- Each quadcopter has two of these decks at its tail, one 25 mm above the other, so 2,000 are needed a year.
- The lower carries a video transmitter (36 x 36 mm, 26 g) and a receiver (16 x 24 mm). The upper carries the rear of the battery, 5 N on a 27 x 24.5 mm pad, and an antenna post.
- Positions aft of the craft's centre, and off its midline:
  - M3 screws at 48 mm, 19 mm each side, and at 159 mm, 13 mm each side.
  - Pad centre at 55.5 mm; receiver centre at 64 mm.
  - Transmitter centre at 105 mm, on a 30.5 mm square for M3. Other makes use 25.5 and 20 mm squares for M2.
- A 20 mm battery strap passes down both sides between 55 and 92 mm.
- Antenna leads cross the deck's level behind the transmitter.
- The X-shaped centre plate ends at 53 mm aft.

Both levels are screwed to the same four posts, so I draw one plate with the openings of both. That means one cutting program and one spare part.

It is 2 mm phenolic laminate, routed, and runs from 43 to 166 mm aft. The front 10 mm laps the centre plate's end. The body is 43 mm wide and swells to 54.4 mm beside the strap, because the strap openings, 4 mm wide, need 3 mm of laminate outside them. Their corners have a 0.9 mm radius, so a 1.5 mm cutter can enter.

All three transmitter squares are drilled: 3.2 mm holes on 30.5 mm, and 2.2 mm holes, for M2, on 25.5 and 20 mm. An M2 screw is itself 2 mm thick, so 2 mm holes would leave four screws no play to find their threads; 2.2 mm is a close fit. A change of transmitter then needs no new deck.

A slot 42 mm long and 6 mm wide on the midline lets the antenna leads through behind the transmitter. A second slot, 27 x 4.6 mm, lies between the strap openings.

The model, in OpenSCAD:

```openscad
// Tail deck.

$fn = 96;

BOTH = [1, -1];
M2_CLEAR = 2.2;
M3_CLEAR = 3.2;
DECK = 2;
DECK_START = 43;
DECK_POST = [19, 48];
TAIL_POST = [13, 159];
STACK = 30.5;  // the standard 30.5 square for M3
SMALL_STACKS = [25.5, 20];  // the standard squares for M2
DECK_HALF = 21.5;
TAIL_END = 166;
VTX_Y = 105;
eps = 0.01;

half = [[21.5, DECK_START], [25.5, 47.5], [25.5, 53], [27.2, 56], [27.2, 88.5], [DECK_HALF, 94.5], [DECK_HALF, 157], [12.5, TAIL_END]];
strap = [[20.2, 55.5], [24.2, 59.5], [24.2, 87.5], [20.2, 92]];

// A whole outline from its +x half.
function about_y(half) =
    concat(half, [for (i = [len(half) - 1 : -1 : 0]) [-half[i].x, half[i].y]]);

// A polygon with all its corners rounded.
module rounded(points, radius) {
    offset(r = -radius) offset(delta = radius)  // inner corners
        offset(r = radius) offset(delta = -radius)  // outer corners
            polygon(points);
}

// A slot along y, centred on the origin.
module slot(length, width) {
    hull()
        for (side = BOTH)
            translate([0, side * (length - width) / 2])
                circle(d = width);
}

module hole(d) {
    translate([0, 0, -eps])
        cylinder(d = d, h = DECK + 2 * eps);
}

// Four holes on the corners of a square.
module square_holes(pitch, d) {
    for (x = BOTH, y = BOTH)
        translate([x * pitch / 2, y * pitch / 2, 0])
            hole(d);
}

difference() {
    linear_extrude(height = DECK)
        difference() {
            rounded(about_y(half), 3);
            for (side = BOTH)
                scale([side, 1])
                    rounded(strap, 0.9);
            translate([0, 76])
                slot(27, 4.6);
            translate([0, 143])  // the antenna leads pass here
                slot(42, 6);
        }
    for (post = [DECK_POST, TAIL_POST], side = BOTH)
        translate([side * post.x, post.y, 0])
            hole(M3_CLEAR);
    translate([0, VTX_Y, 0]) {
        square_holes(STACK, M3_CLEAR);
        for (pitch = SMALL_STACKS)
            square_holes(pitch, M2_CLEAR);
    }
}
```
